The palm of an adult left prosthetic hand carries five digits and houses their pulleys. The origin is on the wrist axis, with X to the fingers, Z to the thumb and -Y the palm side. The cuff, 57 mm across, starts at X 9.3 and takes a plate 52 mm wide and 4 mm thick, held by three M4 screws. Four fingers swing 90° on 3 mm pins. Their inner knuckles are at (125, 13, 9.5) and (121, 12, -13), and the outer ones lie 26 and 21.5 mm further outward. The thumb's fork, 12.6 mm inside, swings 60° about (65, -36, 39). A pulley pack 9 mm thick and up to 78 x 71 mm goes in from the back, held by four M3 screws under a separate cover. The main cable that pulls it comes in near the wrist, at (17.9, -6.3, 33), through a curved PTFE tube 4 mm across and 12 mm long. A 3 mm pin along Z, at X 99.3 and Y -0.6, turns the thumb's tendon. A knock of 60 N may hit the knuckles at X 115, and the pulleys take 200 N. It must stand 70 °C. Build 50 a year.

Fifty organic, hollow shapes a year call for printing, and 70 °C calls for ABS. The palm stands on its cuff while printing, so a knock strains it across the layers. Just past the cuff's floor, 60 N at 99 mm over a 57 mm ring with 2 mm walls gives only 1.3 MPa; the open stretch beyond it is weaker, at about 7 MPa without the cover's help.

The back is left open between cuff and knuckles for the pulley pack. Posts 9 mm across rise from the palm side and take brass inserts for its screws. Pockets behind the cuff hold the M4 nuts.

Each knuckle is a cup with two cheeks. Solid webs join the cups of a pair, and a bridge joins the two pairs. One pin per pair goes in from the outer side.

The thumb swings on a lug 12 mm wide, which leaves 0.3 mm at each side of its fork. The mound is solid for 16 mm behind the thumb's pin, since the grip's reaction gathers there. A scoop under the thumb gives it room to fold.

The part in CadQuery (millimetres):

```python
"""Palm."""

import math
import cadquery as cq


def pos(x=0, y=0, z=0):
    return cq.Location((x, y, z))


def rot(x=0, y=0, z=0):
    """Turns about fixed axes: Z first, then Y, then X."""
    origin = (0, 0, 0)
    return cq.Location(origin, (1, 0, 0), x) * cq.Location(origin, (0, 1, 0), y) * cq.Location(origin, (0, 0, 1), z)


class Hinge:
    def __init__(self, head, straight, bent, arm):
        self.head = head
        self.straight = straight
        self.bent = bent
        self.arm = arm


knuckle = Hinge(10.6, 0, 90, 5.3)
thumb_base = Hinge(12.3, 0, 60, 6)
play = 0.3
stop_gap = 0.8  # degrees left at a stop for the roughness of the print
cup_wall = 2.6  # head radius less ball radius, before the play
tongue, cheek = 0.6, 0.68  # a ball's half width and a cheek's radius, as shares of the head radius
pin_d = 3
pin_free = 3.2
spring_slot = 5.6
cup_slot = 10.5
tendon_d, tendon_hole, tendon_flare = 0.8, 2, 3.2  # braided polyethylene in channels with flared mouths
leg_angle = 80
leg_seat = 2.6
pairs = {  # frame, outward, pitch
    "upper": (pos(125, 13, 9.5) * rot(-1, -4, 0) * rot(0, 0, 19), 1, 26),
    "lower": (pos(121, 12, -13) * rot(-3, 5, 0) * rot(0, 0, 19), -1, 21.5)}
fingers = {  # pair, outer
    "index": ("upper", True),
    "middle": ("upper", False),
    "ring": ("lower", False),
    "little": ("lower", True)}
thumb_frame = pos(65, -36, 39) * rot(0, 0, -34) * rot(170, 0, 0)  # X along its first segment
lug_r, lug_half, lug_floor = 6.5, 6, (11.2, 9.5)  # the mound's lug inside the thumb's ball; depth and radius of the floor that it stands on
cuff_x = 9.3
palm_rows = {
    21: [(9, 31), (-6, 33), (-20, 25), (-27, 11), (-28, -3), (-23, -16), (-13, -26), (1, -29), (15, -24), (25, -11), (27, 5), (22, 20)],
    33: [(7, 33), (-7, 35), (-20, 28), (-26, 14), (-25, -1), (-21, -14), (-13, -25), (0, -29), (14, -24), (22, -11), (24, 6), (19, 22)],
    45: [(5, 36), (-10, 39), (-24, 33), (-30, 19), (-24, 2), (-21, -13), (-14, -27), (0, -32), (13, -26), (21, -11), (22, 8), (17, 25)],
    57: [(4, 39), (-15, 44), (-32, 41), (-35, 24), (-21, 4), (-19, -15), (-13, -31), (1, -36), (14, -29), (21, -12), (22, 9), (17, 28)],
    69: [(5, 42), (-15, 47), (-30, 43), (-31, 23), (-16, 4), (-15, -17), (-11, -34), (3, -40), (16, -32), (22, -13), (23, 10), (18, 31)],
    81: [(8, 44), (-9, 46), (-22, 41), (-25, 23), (-11, 3), (-12, -19), (-9, -37), (5, -43), (18, -35), (23, -14), (24, 11), (20, 33)],
    93: [(11, 45), (-2, 46), (-12, 39), (-13, 22), (-6, 2), (-8, -20), (-6, -38), (7, -45), (19, -36), (24, -14), (25, 12), (22, 35)],
    105: [(14, 46), (3, 45), (-4, 37), (-5, 21), (-3, 1), (-4, -20), (-3, -38), (9, -45), (20, -37), (24, -14), (25, 12), (23, 36)],
    117: [(15, 45), (6, 44), (0, 37), (-1, 21), (-1, 1), (-1, -20), (0, -38), (10, -44), (18, -38), (21, -14), (22, 12), (21, 37)],
    129: [(13, 43), (8, 42), (4, 37), (3, 21), (3, 1), (3, -20), (4, -37), (9, -42), (13, -37), (15, -14), (16, 12), (16, 37)]}
wall, root_r = 2, 1  # of palm and cover; fillets at what stands in them
scoop = {-16: [(68, 25), (67, 12), (80, 17), (81, 25)], -38: [(57, 25), (61, 4), (89, 11), (91, 25)]}  # under the thumb: (x, z) at each y
scoop_boss = (73.5, 19, 10.5)  # x, z and radius of the boss behind it
mound_way, mound_depth = cq.Vector(0, -0.8, 0.6), 16  # the mound is solid so far behind the thumb's pin
web_r, web_edge, bridge_r = 6.8, 1.8, 5.5  # between two knuckles, and between the pairs
deck = pos(0, -8.5, 0) * rot(0, 0, 7) * rot(90, 0, 0)
plate_t, plate_gap = 1.5, 6  # two guide plates, with the blocks between them
deck_half = plate_gap / 2 + plate_t
room_front = [(110, 60), (110, -23), (106.5, -27), (106.5, -60)]  # the wall behind the knuckles
cover_rear = 31
deck_screws = [(42, 10), (58, -16), (86, -27), (93, 20)]  # four M3 through cover, plates and spacers
post_d = 9
lanes = {  # x, y, heading, run
    "B": (62.1, 30.1, 2, 27.5),
    "C": (54.8, 14.1, -15.5, 37),
    "D": (73, 0, -30, 35.5)}
cord_r = 3.2
guide_pin_at, guide_boss_r, guide_gap = (99.5, 28.3, 4.3), 4, (5, 9.5)  # a short hinge pin turns the thumb tendon, which is shut in between two bosses
liner_d = 4
liner_r = 17
liner_from = (18, 33)
liner_turn = (15, -25)
liner_press = 0.08  # the cable draws it into its bed and against the shoulder at the bed's end
wrist = rot(-8, 0, 0) * cq.Location(cq.Plane((0, 0, 0), (0, -1, 0), (1, 0, 0)))
collar_d = 57
collar_l = 9
wrist_range = 90
wrist_plate_d, wrist_plate_t, wrist_gap = 52, 4, 0.1
wrist_screws_r = 17.5
wrist_screws_apart = 112
nut_seat = 3
stud_flange = 17
insert_d, insert_l = 4, 5  # M3 heat-set inserts
m4_clear = 4.5


def polar(r, a):
    return r * math.cos(math.radians(a)), r * math.sin(math.radians(a))


def on(frame):
    return cq.Workplane(cq.Plane(frame))


def point(frame, x=0, y=0, z=0):
    return cq.Vector(*(frame * pos(x, y, z)).toTuple()[0])


def bevel(hinge):
    """Each segment's palm side is cut back to this angle from its axis: the two faces meet when the hinge is bent."""
    return (180 - hinge.bent) / 2


def mouth(hinge):
    """From the pin to where the tendon leaves the cup's side."""
    return min(hinge.head - 1.5, 9)


def prism(points, half):
    return on(pos(0, 0, -half)).polyline(points).close().extrude(2 * half)


def sector(start, end, half, r=40):
    return prism([(0, 0), *(polar(r, start + (end - start) * k / 4) for k in range(5))], half)


def swing(hinge, half, r=40):
    """The room in which the next segment swings, from the stop on the back to the stop on the palm side."""
    return sector(bevel(hinge) - 180 - stop_gap, 90 - hinge.straight + stop_gap, half, r)


def ball(r, half):
    return cq.Workplane("XY").sphere(r).intersect(cq.Workplane("XY").box(3 * r, 3 * r, 2 * half))


def cup_pocket(hinge):
    """For the spring's long leg, which bears on its roof, and for the tendon."""
    return prism([(1, leg_seat), (-cup_slot, leg_seat), (-cup_slot, 0.5), (-mouth(hinge), -1.2),
                  (-mouth(hinge), -hinge.head - 1), (1, -hinge.head - 1)], spring_slot / 2)


def ball_pocket(hinge, depth):
    """For the spring's coil, its short leg, which bears on the roof, and the tendon."""
    lean = math.radians(hinge.bent - leg_angle)
    roof = [(x, leg_seat / math.cos(lean) + x * math.tan(lean)) for x in (depth, 1)]
    back = [(2.5, 13), (-13, 13)]
    coil = on(pos(0, 0, -spring_slot / 2)).circle(leg_seat + play).extrude(spring_slot)
    return prism([*roof, *back, (-13, -13), (depth, -13)], spring_slot / 2).union(coil)


def cup_room(hinge):
    half = tongue * hinge.head + play
    return (
        swing(hinge, hinge.head + play / 2, 20)
        .cut(on(pos(0, 0, -15)).circle(cheek * hinge.head).extrude(30))
        .union(swing(hinge, half, 20))
        .union(ball(hinge.head - cup_wall + play, half))
        .union(cup_pocket(hinge))
    )


def knuckle_frame(name):
    pair, outer = fingers[name]
    frame, outward, pitch = pairs[pair]
    return frame * pos(0, 0, outward * pitch * outer)


def knuckle_pin_frame(pair):
    """At the inner knuckle, with Z the way that the pin comes from."""
    frame, outward, _ = pairs[pair]
    return frame * rot(90 - 90 * outward, 0, 0)


thumb_hinge = thumb_frame * rot(0, 180, 0)
lug_frame = thumb_hinge * rot(0, 0, -thumb_base.bent)
lug_root = thumb_base.head + play
guide_r, guide_h = (pin_d + tendon_d) / 2, sum(guide_gap) / 2
guide_pin_frame = deck * pos(*guide_pin_at) * rot(-90, 0, 0)
liner_frame = deck * pos(*liner_from) * rot(0, 0, liner_turn[0]) * pos(0, -liner_r) * rot(0, 0, 90)
liner_arc = liner_turn[0] - liner_turn[1]
wrist_plate_frame = wrist * pos(0, 0, collar_l + wrist_gap)
wrist_screw_frames = [rot(0, 0, 180 - wrist_range / 2 + wrist_screws_apart * k) * pos(wrist_screws_r, 0) for k in (-1, 0, 1)]
tendon_from = {"index": ("B", -1), "middle": ("C", 1), "ring": ("D", 1), "little": ("D", -1)}


def tendon_exit(name):
    """Where a finger's tendon leaves the palm, and the way from there to its sheave with the hand a little closed."""
    block, side = tendon_from[name]
    x, y, heading, run = lanes[block]
    spot = point(knuckle_frame(name), -mouth(knuckle), -knuckle.arm)
    sheave = point(deck * pos(x, y) * rot(0, 0, heading), 0.7 * run, side * cord_r)
    return spot, (sheave - spot).normalized()


def thumb_tendon_way():
    """From the root of the lug to the guide pin."""
    return point(lug_frame, lug_root, -thumb_base.arm), point(guide_pin_frame * rot(0, 0, -45), guide_r, 0, guide_h)


def palm_form(inset=0):
    rows = {cuff_x: [polar(collar_d / 2, 72 + 30 * k) for k in range(12)], **palm_rows}
    grid = [[cq.Vector(x, y, z) for y, z in row] for x, row in rows.items()]
    sections = []
    for i, row in enumerate(grid):
        points = []
        for k, p in enumerate(row):
            along = grid[min(i + 1, len(grid) - 1)][k] - grid[max(i - 1, 0)][k]
            normal = (row[(k + 1) % 12] - row[k - 1]).cross(along).normalized()
            points.append(p - cq.Vector(0, normal.y, normal.z) * (inset / (1 - normal.x ** 2)))
        sections.append(cq.Wire.assembleEdges([cq.Edge.makeSpline(points, periodic=True, parameters=list(range(13)))]))
    return cq.Workplane(obj=cq.Solid.makeLoft(sections))


def scoop_form():
    sections = []
    for y, corners in scoop.items():
        outline = cq.Face.makeFromWires(cq.Wire.makePolygon([cq.Vector(x, y, z) for x, z in corners], close=True))
        sections.append(outline.fillet2D(2.5, outline.Vertices()).outerWire())
    return cq.Workplane(obj=cq.Solid.makeLoft(sections))


def cover_form():
    """All that lies behind the upper guide plate, between cuff and knuckles."""
    return (
        on(deck * pos(0, 0, -deck_half))
        .polyline([*room_front[::-1], (cover_rear, 60), (cover_rear, -60)]).close()
        .extrude(-40)
    )


def cut_with_roots(room, tool):
    """Cuts the tool from the room and fillets the edges along which their faces meet."""
    own = cq.Compound.makeCompound(room.edges().vals() + tool.edges().vals())
    return (
        room.cut(tool)
        .edges().filter(lambda e: cq.Vertex.makeVertex(*e.positionAt(0.5).toTuple()).distance(own) > 1e-3)
        .fillet(root_r)
    )


def palm_shell():
    """Palm and cover as one hollow body, with the bosses that stand in it."""
    room = palm_form(wall).intersect(
        on(deck * pos(0, 0, -60)).polyline([*room_front[::-1], (0, 60), (0, -60)]).close().extrude(120))
    room = room.cut(cq.Solid.makeCylinder(collar_d, 30, point(thumb_frame) - mound_way * mound_depth, mound_way))
    boss_frame = pos(scoop_boss[0], max(scoop) + wall, scoop_boss[1]) * rot(90, 0, 0)
    room = room.cut(cq.Solid.makeCone(scoop_boss[2], scoop_boss[2] + 16, 24).moved(boss_frame))
    nut_frame = wrist_plate_frame * pos(0, 0, wrist_plate_t + nut_seat)
    room = cut_with_roots(room, on(nut_frame).circle(collar_d).extrude(-20))

    posts = on(deck * pos(0, 0, deck_half)).pushPoints(deck_screws).circle(post_d / 2).extrude(35)
    posts = posts.union(on(deck * pos(0, 0, -deck_half)).pushPoints(deck_screws).circle(post_d / 2).extrude(-35))
    room = cut_with_roots(room, posts)

    for start, height in ((0, guide_gap[0]), (guide_gap[1], 12)):
        boss = on(guide_pin_frame * pos(0, -8, start)).slot2D(16 + 2 * guide_boss_r, 2 * guide_boss_r, 90).extrude(height)
        room = cut_with_roots(room, boss)

    room = cut_with_roots(room, on(liner_frame * rot(0, 0, -liner_arc) * pos(liner_r + 5, 10)).box(19, 20, 2 * liner_d))
    for frame in wrist_screw_frames:
        room = room.cut(on(nut_frame * frame).circle(6).extrude(3))
    return palm_form().cut(room)


palm = palm_shell().cut(cover_form())

# Knuckles
for (frame, outward, _), reach in zip(pairs.values(), (21, knuckle.head + play)):
    palm = palm.cut(swing(knuckle, 35).val().moved(frame * pos(0, 0, outward * (35 - reach))))
for frame, outward, pitch in pairs.values():
    palm = palm.union(on(frame).circle(web_r).extrude(outward * pitch))
upper, lower = (point(frame) for frame, _, _ in pairs.values())
palm = palm.union(cq.Solid.makeCylinder(bridge_r, (upper - lower).Length, lower, upper - lower))
frame, _, pitch = pairs["upper"]
web = (
    on(frame * pos(0, 0, knuckle.head + play))
    .circle(knuckle.head).extrude(pitch - 2 * (knuckle.head + play))
    .edges("%CIRCLE").fillet(web_edge)
)
palm = palm.union(web)
for name in fingers:
    palm = palm.union(on(knuckle_frame(name)).sphere(knuckle.head))
for name in fingers:
    palm = palm.cut(cup_room(knuckle).val().moved(knuckle_frame(name)))
for pair in pairs:  # drilled through outer cheek and web; the last cheek only bears the pin
    palm = palm.cut(on(knuckle_pin_frame(pair)).circle(pin_d / 2).extrude(50))
    palm = palm.cut(on(knuckle_pin_frame(pair)).circle(pin_free / 2).extrude(-knuckle.head))
for name in fingers:
    spot, way = tendon_exit(name)
    palm = palm.cut(cq.Solid.makeCone(tendon_hole / 2, 3.6, 15, spot - way * 2, way))

# Thumb: scoop, seat and lug
palm = palm.cut(scoop_form())
palm = palm.cut(on(thumb_frame).sphere(lug_root))
palm = palm.cut(cq.Solid.makeCone(lug_floor[1], lug_floor[1] + 2.5, 6).moved(lug_frame * pos(lug_floor[0], 0) * rot(0, -90, 0)))
lug = (
    on(lug_frame * pos(0, 0, -lug_half))
    .moveTo(lug_root + 1, lug_r).lineTo(0, lug_r)
    .threePointArc((-lug_r, 0), (0, -lug_r))
    .lineTo(lug_root + 1, -lug_r).close()
    .extrude(2 * lug_half)
)
palm = palm.union(lug)
slot = ball_pocket(thumb_base, lug_root).intersect(cq.Workplane("XY").sphere(lug_root + 2))
palm = palm.cut(slot.val().moved(lug_frame))
palm = palm.cut(on(lug_frame * pos(0, 0, -lug_half)).circle(pin_free / 2).extrude(2 * lug_half))
root, turn = thumb_tendon_way()
palm = palm.cut(cq.Solid.makeCylinder(tendon_flare / 2, (turn - root).Length, root - (turn - root).normalized() * 3, turn - root))
palm = palm.cut(on(guide_pin_frame).circle(pin_d / 2).extrude(20))

# Liner, inserts and wrist
liner_bed = (
    on(liner_frame * pos(liner_r, 0) * rot(90, 0, 0))
    .circle((liner_d - liner_press) / 2)
    .revolve(liner_arc + 5, (-liner_r, 0, 0), (-liner_r, -1, 0))
)
palm = palm.cut(liner_bed)
palm = palm.cut(on(deck * pos(0, 0, deck_half)).pushPoints(deck_screws).circle(insert_d / 2).extrude(insert_l + 0.8))
seat_frame = wrist_plate_frame * pos(0, 0, wrist_plate_t)
palm = palm.cut(on(seat_frame).circle(wrist_plate_d / 2 + 0.2).extrude(-10))
palm = palm.cut(on(seat_frame * pos(0, 0, -nut_seat - 1)).circle(stud_flange / 2 + 1).extrude(2 * nut_seat + 2))
for frame in wrist_screw_frames:
    palm = palm.cut(on(seat_frame * frame * pos(0, 0, -10)).circle(m4_clear / 2).extrude(20))
    nut = on(seat_frame * frame * pos(0, 0, nut_seat + 0.2)).polygon(6, 2 * 3.65 / math.cos(math.pi / 6)).extrude(4)
    palm = palm.cut(nut)

result = palm
```
